Ten covers a year are needed to shield the electronics in the middle of a quadcopter. The datum is the centre of the seat plane, formed by four M3 threaded inserts on the arms, 118.5 mm out along ±x and ±y. Inside, a fan reaches y = -93 up to 95 mm high, an air duct reaches y = 99 up to 80 mm, cables reach about 95 mm along x, and an aerial in the middle region ends 110 mm up. Propeller tips pass 140 mm from the centre, some 34 mm above the seat. The cover must let in 5 l/s of cooling air, which leaves through the open floor, and let satellite and radio signals through. It carries only itself, in dry weather.

Signals have to pass, which rules out sheet metal. A deep, light shell at ten a year suits vacuum-formed ABS: one simple hollow tool and a plug, no injection mould.

The contents set the size: 224 mm square at the base, 208 mm at the top and 115 mm high, which leaves about 4 mm over the aerial. The walls lean 4°, so the shell releases from the tool. At propeller height the wall stands about 110 mm out, 30 mm from the tips. The wall may thin to 0.5 mm in the top corners, since nothing loads them. But forming stretches 0.05 m² of sheet over 0.14 m², about 2.8 times: 1.6 mm sheet would leave some 0.6 mm on average, and less than 0.5 mm in those corners. The shell is therefore formed from 3 mm sheet, pushed in by a plug before the vacuum is drawn; the wall then averages 1.1 mm, and is drawn so. The rim stays about 3 mm thick, which the 115 mm of height include, and M3 x 12 screws still find 3 mm of thread.

Trimming leaves a 2.5 mm rim for stiffness and widens it over each arm into a lip that reaches 124.5 mm, with room for the screw and its washer. Three 15.5 mm vents in each face pass 5 l/s at about 2.2 m/s on average. Shallow creases run beside the corners of two walls. The shell is painted silver-grey, with a paint free of metal flakes, which would weaken the signals.

CAD program (FreeCAD, mm):

```python
"""Cover. One shell, vacuum formed from 3 mm sheet in a hollow tool, with a plug; it carries only itself, and may thin to 0.5 in its top corners."""

import math
import FreeCAD as App
import Part
from FreeCAD import Vector

CLEAR_M3 = 3.4
COVER_SCREW_R = 118.5
COVER_BASE, COVER_TOP, COVER_H, COVER_WALL, COVER_ROUND = 224, 208, 115, 1.1, 6  # the wall as forming leaves it, on average
TAN_LEAN = (COVER_BASE - COVER_TOP) / 2 / COVER_H
COS_LEAN = math.cos(math.atan(TAN_LEAN))
COVER_FLAT = COVER_BASE / 2 - (COVER_H - COVER_ROUND) * TAN_LEAN - COVER_ROUND / COS_LEAN  # half of the top, between its bends
VENTS, VENT_D, VENT_PITCH, VENT_H = 3, 15.5, 33, 62
RIM_W, RIM_T, RIM_ROUND = 2.5, 3, 2  # what trimming leaves of the formed flange, which stays as thick as the sheet
LIP_W, LIP_REACH = 40, 124.5
SEAM_R, SEAM_DEPTH, SEAM_INSET = 2, 0.8, 2.5  # the ridges inside stay clear of the corners' bends

ORIGIN, X, Y, Z = Vector(0, 0, 0), Vector(1, 0, 0), Vector(0, 1, 0), Vector(0, 0, 1)


def grid(x, y):
    return [(i * x / 2, j * y / 2) for i in (1, -1) for j in (1, -1)]


def cover_body(inset):
    height = COVER_H - inset
    base = COVER_BASE / 2 - inset / COS_LEAN
    top = base - height * TAN_LEAN
    # a wedge narrows along y, so it is turned upright
    body = Part.makeWedge(-base, 0, -base, -top, -top, base, height, base, top, top)
    body = body.rotated(ORIGIN, X, 90)
    return body.makeFillet(COVER_ROUND - inset, [e for e in body.Edges if e.CenterOfMass.z > 1])


def cover_rim():
    """The outline to which the formed flange is trimmed: a narrow rim, and a lip over each arm."""
    edge = COVER_BASE / 2 + RIM_W
    height = COVER_H + 1
    start, end = Vector(edge, -LIP_W / 2, 0), Vector(edge, LIP_W / 2, 0)
    arc = Part.Arc(start, Vector(LIP_REACH, 0, 0), end).toShape()
    line = Part.LineSegment(end, start).toShape()
    lip = Part.Face(Part.Wire([arc, line])).extrude(Vector(0, 0, height))

    rim = Part.makeBox(2 * edge, 2 * edge, height, Vector(-edge, -edge, 0))
    rim = rim.makeFillet(COVER_ROUND + RIM_W, [e for e in rim.Edges if e.BoundBox.ZLength > 1])
    rim = rim.multiFuse([lip.rotated(ORIGIN, Z, angle) for angle in (0, 90, 180, 270)]).removeSplitter()
    corners = [e for e in rim.Edges
               if e.BoundBox.ZLength > 1
               and abs(min(abs(e.CenterOfMass.x), abs(e.CenterOfMass.y)) - LIP_W / 2) < 0.01]
    return rim.makeFillet(COVER_ROUND, corners)


def flanged_body(inset, flange, height):
    """The cover's outside, or the room at an inset from it, flaring at the given height into a flange that ends below z = 0."""
    body = cover_body(inset)
    plate = Part.makeBox(flange, flange, 2 * RIM_T, Vector(-flange / 2, -flange / 2, height - 2 * RIM_T))
    flanged = body.fuse(plate).removeSplitter()
    bend = [e for e in flanged.Edges
            if all(abs(v.Z - height) < 0.01 and max(abs(v.X), abs(v.Y)) < COVER_BASE / 2 + 1 for v in e.Vertexes)]
    return flanged.makeFillet(RIM_ROUND + inset, bend)


def cover_seams(inset):
    """The creases beside the corners, on the near and far walls, or their ridges at an inset from them."""
    top = COVER_H - COVER_ROUND
    reach = top - RIM_T - 2 * RIM_ROUND + inset
    seams = []
    for i, j in grid(2, 2):
        head = Vector(i * (COVER_FLAT - SEAM_INSET), j * (COVER_BASE / 2 - top * TAN_LEAN + SEAM_R - SEAM_DEPTH), top)
        axis = Vector(-i * TAN_LEAN, -j * TAN_LEAN, 1).normalize()
        seam = Part.makeCylinder(SEAM_R + inset, 2 * reach, head - axis * reach, axis)
        ends = [e for e in seam.Edges if isinstance(e.Curve, Part.Circle)]
        seams.append(seam.makeFillet(0.9 * SEAM_R + inset, ends))
    return Part.makeCompound(seams)


outside, hollow, rim = flanged_body(0, 2 * LIP_REACH + 10, RIM_T), flanged_body(COVER_WALL, 2 * LIP_REACH + 20, 0), cover_rim()
creases, ridges = cover_seams(0), cover_seams(COVER_WALL)
room = hollow.cut(ridges)
cover = outside.cut(room).cut(creases).common(rim)

screw_hole = Part.makeCylinder(CLEAR_M3 / 2, RIM_T, Vector(COVER_SCREW_R, 0, 0))
for angle in (0, 90, 180, 270):
    cover = cover.cut(screw_hole.rotated(ORIGIN, Z, angle))

for i in range(VENTS):
    offset = (i - (VENTS - 1) / 2) * VENT_PITCH
    vent = Part.makeCylinder(VENT_D / 2, 2 * COVER_BASE, Vector(offset, -COVER_BASE, VENT_H), Y)
    for angle in (0, 90):
        cover = cover.cut(vent.rotated(ORIGIN, Z, angle))

result = cover.removeSplitter()
Part.show(result)
```
